A humanoid's torso turns on a drive at the waist. This is the floor of its frame.

From the drive's axis and the top of its output flange:

- Flange 55 mm across: 20 mm pilot 2.5 mm high, six M5 threads and three 6 mm pins, 4 mm proud, all on a 38 mm circle. Counted from +x, the pins stand at 0, 120 and 240°, and the threads every 60° from 30°.
- A side plate stands at x = ±100, 64 mm deep, with three M4 screws driven inward at y = -22, 0 and 22, 4 mm above the flange.
- A battery, 160 mm wide, stands on the floor from y = -3 forward to -53. It covers some of the flange's screws, so nothing may rise above the surface.
- The drive gives 150 N m at its peak.

The robot is short of mass. 50 a year, used indoors.

Side screws 4 mm above the flange suggest a plate 8 mm thick, with M4 threads in the middle of its edges. They are 8 mm deep.

The battery decides how it is fixed. The M5 heads sink 5.2 mm into counterbores, which leaves a 2.8 mm web and a flat floor. Torque doesn't rely on those webs: three reamed holes take the flange's pins. At 150 N m each pin carries 150,000 / (3 x 19) = 2.6 kN. On about 3.1 mm of hole depth that is some 140 MPa, which 6061 bears.

The front edge bulges to y = -52, so that the battery stands on the plate almost to its front. Behind, the outline runs round the flange at 40 mm radius. Two windows of 53 x 50 mm take out metal between the flange and the sides, and leave 14 mm for the edge threads. Apart from the edge threads, everything is flat milling from plate.

The part in OpenSCAD (millimetres):

```openscad
// Base plate.

$fn = 96;
eps = 0.01;

SLIP = 0.02;
LEAD_IN = 0.4;
DRILL_POINT = 140;

// M4 thread in the sides
SIDE_SCREW = 4;
SIDE_PITCH = 0.7;
SIDE_DEPTH = 8;

// M5 screws of the output flange
CLEARANCE = 5.5;
COUNTERBORE = 9.5;
out_circle = 38;
out_angles = [30:60:330];
out_web = 4.5 - 1.7;

spigot = 20;
pin = 6;
pin_circle = 38;

PLATE_T = 8;
SIDE_X = 100;
SIDE_Y = 32;
FRAME_BOLTS = [-22, 0, 22];

window_x = [33, 86];
window_y = [-26, 24];
window_r = 8;


module circle_of(d, angles, z = 0) {
    for (a = angles)
        rotate([0, 0, a]) translate([d / 2, 0, z]) children();
}

// The holes start at z = 0 and run into the work along +z.
module plain_hole(d, depth, lead) {
    rotate_extrude()
        polygon([
            [0, -eps], [d / 2 + lead, -eps], [d / 2 + lead, 0],
            [d / 2, lead], [d / 2, depth], [0, depth]
        ]);
}

module tapped_hole(m, pitch, depth) {
    core = m - pitch;
    drilled = depth + 1.5 * pitch + 0.2;
    point = core / 2 / tan(DRILL_POINT / 2);
    rotate_extrude()
        polygon([
            [0, -eps], [m / 2, -eps], [m / 2, depth],
            [core / 2, depth], [core / 2, drilled], [0, drilled + point]
        ]);
}

// From the seat of the screw's head: a web under it, a counterbore above.
module counterbored_hole(web, above) {
    cylinder(d = COUNTERBORE, h = above + eps);
    translate([0, 0, -web - eps]) cylinder(d = CLEARANCE, h = web + 2 * eps);
}

// The pilot bore, dowel holes and screw holes of a link that lies on the output flange.
module output_seat(thick, web) {
    plain_hole(spigot, thick + eps, LEAD_IN);
    circle_of(pin_circle, [0, 120, 240])
        plain_hole(pin + SLIP, thick + eps, LEAD_IN);
    circle_of(out_circle, out_angles, web)
        counterbored_hole(web, thick - web);
}

module outline() {
    hull() {
        translate([-SIDE_X, -SIDE_Y]) square([2 * SIDE_X, 2 * SIDE_Y]);
        for (x = [-60, 60])
            translate([x, -42]) circle(r = 10);
        circle(r = 40, $fn = 360);
    }
}

module window() {
    translate([window_x[0], window_y[0], -eps])
        linear_extrude(PLATE_T + 2 * eps)
            offset(r = window_r) offset(delta = -window_r)
                square([window_x[1] - window_x[0], window_y[1] - window_y[0]]);
}


difference() {
    linear_extrude(PLATE_T) outline();

    output_seat(PLATE_T, out_web);

    window();
    mirror([1, 0, 0]) window();

    for (side = [-1, 1], y = FRAME_BOLTS)
        translate([side * SIDE_X, y, PLATE_T / 2])
            rotate([0, -90 * side, 0])
                tapped_hole(SIDE_SCREW, SIDE_PITCH, SIDE_DEPTH);
}
```
